Inside the hollow vertical ram of a measuring machine, an air cylinder carries the ram's weight; its barrel is wanted, 400 a year. It hangs from the cap that closes the ram's top, in a socket of 25.1 mm bore that goes 8 mm up from the cap's underside. A fixed piston stands inside, 26 long, with a PTFE ring at mid-length made for a 20 mm bore. As the ram travels, that ring moves between 33 and 703 mm below the cap's underside, and rubber stops let it overrun by a few millimetres. The piston enters from below at assembly. Pressure reaches 6 bar, the ring runs dry, and friction must be low and even. A free cylinder of 40 mm diameter is left round the barrel, and its mass rides on an 8 kg ram.

Pressure hardly matters here: 0.6 MPa in a 20 mm bore with a 2.5 mm wall gives 2.4 MPa of hoop stress. Surface and mass decide. Aluminium 6061-T6 keeps the tube to about 0.35 kg, where steel of the same size would add 0.67 kg to the ram.

It is sawn from honed cylinder tube, 25 outside, which fits the socket with room for the bond. Plain aluminium would wear under a dry ring, so the tube is hard anodised and then honed again, because the coating roughens the bore.

The length follows from the travel. At its lowest the piston ends 716 below the cap's underside. With 8 mm in the socket, a 735 mm tube reaches 727, so 11 mm remain for overrun. The lower mouth is opened by 1 mm all round, so that the PTFE ring enters without being cut.

The model, in build123d:

```python
"""Liner. Honed; the piston enters at the lead-in.

z = 0 is the lower mouth, and z runs up; the cap's underside lies at z = 727.
"""

import math
from build123d import *

LINER_OD = 25
LINER_ID = 20
LINER_L = 735
LINER_LEAD_IN = 1


def outline(corners):
    """The face within corners (u, v) or (u, v, radius)."""
    points, turns = [Vector(*c[:2]) for c in corners], []
    for k, (here, corner) in enumerate(zip(points, corners)):
        if len(corner) < 3 or corner[2] <= 0:
            turns.append([here])
            continue
        back, on = (points[k - 1] - here).normalized(), (points[(k + 1) % len(points)] - here).normalized()
        half = math.acos(back.dot(on)) / 2
        reach = corner[2] / math.tan(half)
        turns.append([here + back * reach, here + (back + on).normalized() * corner[2] * (1 / math.sin(half) - 1), here + on * reach])
    edges = []
    for turn, after in zip(turns, turns[1:] + turns[:1]):
        if len(turn) == 3:
            edges.append(Edge.make_three_point_arc(*turn))
        if (after[0] - turn[-1]).length > 1e-6:
            edges.append(Edge.make_line(turn[-1], after[0]))
    face = Face(Wire(edges))
    return face if face.normal_at().Z > 0 else -face


def turned(profile, mode=Mode.ADD):
    """Revolves corners (r, z) about z."""
    revolve(Plane.XZ * outline(profile), axis=Axis.Z, mode=mode)


r, outside = LINER_ID / 2, LINER_OD / 2
with BuildPart() as liner:
    turned([(r + LINER_LEAD_IN, 0), (outside, 0), (outside, LINER_L), (r, LINER_L), (r, LINER_LEAD_IN)])

result = liner.part
```
